The motor power and signals of a welding robot enter through the rear of its base, and this part closes that opening and carries the connectors. The opening is 150 mm wide and 68 mm high, in a machined face with four M5 threads at 152 × 84 mm about the same centre. Two connector housings go outside. Each is 46 mm wide over its levers, has an insert of 34 × 56 mm that passes inward, and is held by four M4 screws at 32 × 83 mm. Inside, a circuit board of 46 × 60 mm stands on four spacers at 38 × 52 mm. An earth lead needs an M6 screw outside. People pull the plugs by hand, and dust and spatter reach the outside. 300 a year.

Everything has to share a 150 mm opening, so the layout comes first. The housings stand side by side at 48 mm centres, which leaves 2 mm between their levers. The board takes the remaining width and ends 3 mm inside the opening's edge.

I use laser-cut S235, 6 mm thick. That gives the M4 and M6 screws threads in the plate itself, with no loose nuts behind it, and it doesn't flex when a plug is pulled. The cutouts are 35 × 60 mm, just over the inserts. The plate measures 180 × 106 mm, so it laps the opening by 15 mm at the ends and 19 mm above and below, enough for a sealed joint and the four corner screws.

The threads and the four 4.2 mm holes, into which the board's spacers are pressed, are drilled in a jig after cutting. The earth screw sits over the board's place, clear of both housings. Tumbling takes off the burrs before painting. The threads, a 16 mm circle outside round the earth screw and the whole back are masked from the paint, because the earth lead needs bare metal to the plate, and the plate to the base. Bare spots in a painted back wouldn't do: the paint round them would hold the plate off the base. The threads, the earth screw's circle and a 14 mm circle at the back round each corner hole are also kept free of sealant.

CAD program (build123d, mm):

```python
"""Connector plate."""

import math
from typing import NamedTuple
from build123d import *

RISE = 9  # how far above a machined face the cutter clears
LEAD_IN = 0.5
PITCH = {3: 0.5, 4: 0.7, 5: 0.8, 6: 1, 8: 1.25, 10: 1.5, 12: 1.75, 16: 2, 20: 1.5}  # M20 is the fine thread
CLEARANCE = {3: 3.4, 4: 4.5, 5: 5.5, 6: 6.6, 8: 9, 10: 11, 12: 13.5, 16: 18}
WAYS = {"+X": Vector(1, 0, 0), "-X": Vector(-1, 0, 0), "+Y": Vector(0, 1, 0), "-Y": Vector(0, -1, 0), "+Z": Vector(0, 0, 1), "-Z": Vector(0, 0, -1)}
ORIGIN = (0, 0, 0)


def facing(point, way):
    """The plane through a point that looks along an axis."""
    return Plane(point, x_dir=WAYS["+Y" if "X" in way else "+X"], z_dir=WAYS[way])


def seat(point, way, turn=0):
    """The place of a piece whose own z lies along way."""
    return facing(point, way).location * Rot(0, 0, turn)


def grid(centre, way, width, height):
    """The four corners of a rectangle."""
    return [facing(centre, way).from_local_coords((u * width / 2, v * height / 2)) for u in (-1, 1) for v in (-1, 1)]


class Cut(NamedTuple):
    """A machined feature. Its points lie at the mouth, and way looks out of the metal."""

    kind: str  # face, spot, seat, bore, pocket, drill, sink, way (a chamfered hole for cables), ream or tap
    way: str
    points: list
    size: object  # a diameter, or width, height and corner radius
    depth: float = 0
    cored: float = 0  # the diameter that is open before the cut
    note: str = ""


def machine(cuts):
    """Takes machined features out of the part that is being built."""
    cutters = []
    for cut in cuts:
        above = RISE if cut.kind in ("face", "spot") else 0
        if isinstance(cut.size, tuple):
            with BuildSketch(*[facing(p, cut.way).offset(-cut.depth) for p in cut.points]) as floor:
                RectangleRounded(*cut.size)
            cutters += [Solid.extrude(face, WAYS[cut.way] * (cut.depth + above)) for face in floor.sketch.faces()]
            continue
        r = cut.size / 2
        wall = [(r, above), (r, -cut.depth), (0, -cut.depth)]
        if cut.kind in ("seat", "way"):
            wall[:1] = [(r + LEAD_IN, 0), (r, -LEAD_IN)]
        if cut.kind == "tap":
            minor, end = r - PITCH[cut.size] / 2, -cut.depth - 2 * PITCH[cut.size]
            wall[2:] = [(minor, -cut.depth), (minor, end), (0, end - minor * math.tan(math.radians(20)))]
        half = Face(Wire.make_polygon([(x, 0, z) for x, z in [(0, above), *wall]]))
        cutters += [seat(p, cut.way) * Solid.revolve(half, 360, Axis.Z) for p in cut.points]
    if cutters:
        add(cutters, mode=Mode.SUBTRACT)


def outline(corners, plane=Plane.XY):
    """A sketch through corners (u, v) or (u, v, radius)."""
    with BuildSketch(plane) as sketch:
        with BuildLine():
            Polyline(*[c[:2] for c in corners], close=True)
        make_face()
        for corner in corners:
            if len(corner) > 2:
                fillet(sketch.vertices().sort_by_distance((*corner[:2], 0))[0], corner[2])
    return sketch.sketch


class Sheet(NamedTuple):
    """A laser-cut piece on z = 0."""

    thickness: float
    shape: object  # a diameter, corners, or a function that gives the sketch
    holes: list = []  # x, y and a diameter, or x, y, width, height and corner radius
    drilled: list = []
    flanges: list = []
    radius: float = 0

    def blank(self):
        with BuildSketch() as sketch:
            if isinstance(self.shape, int):
                Circle(self.shape / 2)
            else:
                add(self.shape() if callable(self.shape) else outline(self.shape))
            for x, y, *size in self.holes:
                with Locations((x, y)):
                    RectangleRounded(*size, mode=Mode.SUBTRACT) if size[1:] else Circle(size[0] / 2, mode=Mode.SUBTRACT)
        return sketch.sketch


def oblong(width, height, radius=3):
    return [(u * width / 2, v * height / 2, radius) for u, v in ((-1, -1), (1, -1), (1, 1), (-1, 1))]


def pierced(points, *size):
    return [(p.X, p.Y, *size) for p in points]


PANEL_SCREWS = (152, 84)
PANEL_THICKNESS, SOCKET_SCREWS = 6, (32, 83)  # Han 10B bulkhead housings
SOCKETS = {"power": Vector(-46, 0, PANEL_THICKNESS), "signal": Vector(2, 0, PANEL_THICKNESS)}
BOARD_CENTRE = Vector(49, 0, PANEL_THICKNESS)
BOARD_SCREWS = (38, 52)
EARTH_POINT = Vector(49, 14, PANEL_THICKNESS)
CONNECTOR_PLATE = Sheet(PANEL_THICKNESS, oblong(180, 106, 5), [*pierced(SOCKETS.values(), 35, 60, 1), *pierced(grid(ORIGIN, "+Z", *PANEL_SCREWS), CLEARANCE[5])],
                        [*[Cut("tap", "+Z", grid(p, "+Z", *SOCKET_SCREWS), 4, 8) for p in SOCKETS.values()], Cut("drill", "+Z", grid(BOARD_CENTRE, "+Z", *BOARD_SCREWS), 4.2, 7),
                         Cut("tap", "+Z", [EARTH_POINT], 6, 9, note="earth stud")])
sheet = CONNECTOR_PLATE

t, r = sheet.thickness, sheet.radius
with BuildPart() as piece:
    extrude(sheet.blank(), t, dir=WAYS["+Z"])
    for flange in sheet.flanges:
        root, length = flange.root(), math.dist(flange.start, flange.end)
        upright = Plane(root.origin, x_dir=root.x_dir, z_dir=-root.y_dir)
        revolve(outline([(0, 0), (length, 0), (length, t), (0, t)], upright), Axis(root.origin + (0, 0, t + r), -root.x_dir), 90)
        extrude(outline([(u, v + t + r, *rest) for u, v, *rest in flange.corners], upright.offset(r)), t, dir=upright.z_dir)
    machine(sheet.drilled)

result = piece.part
```
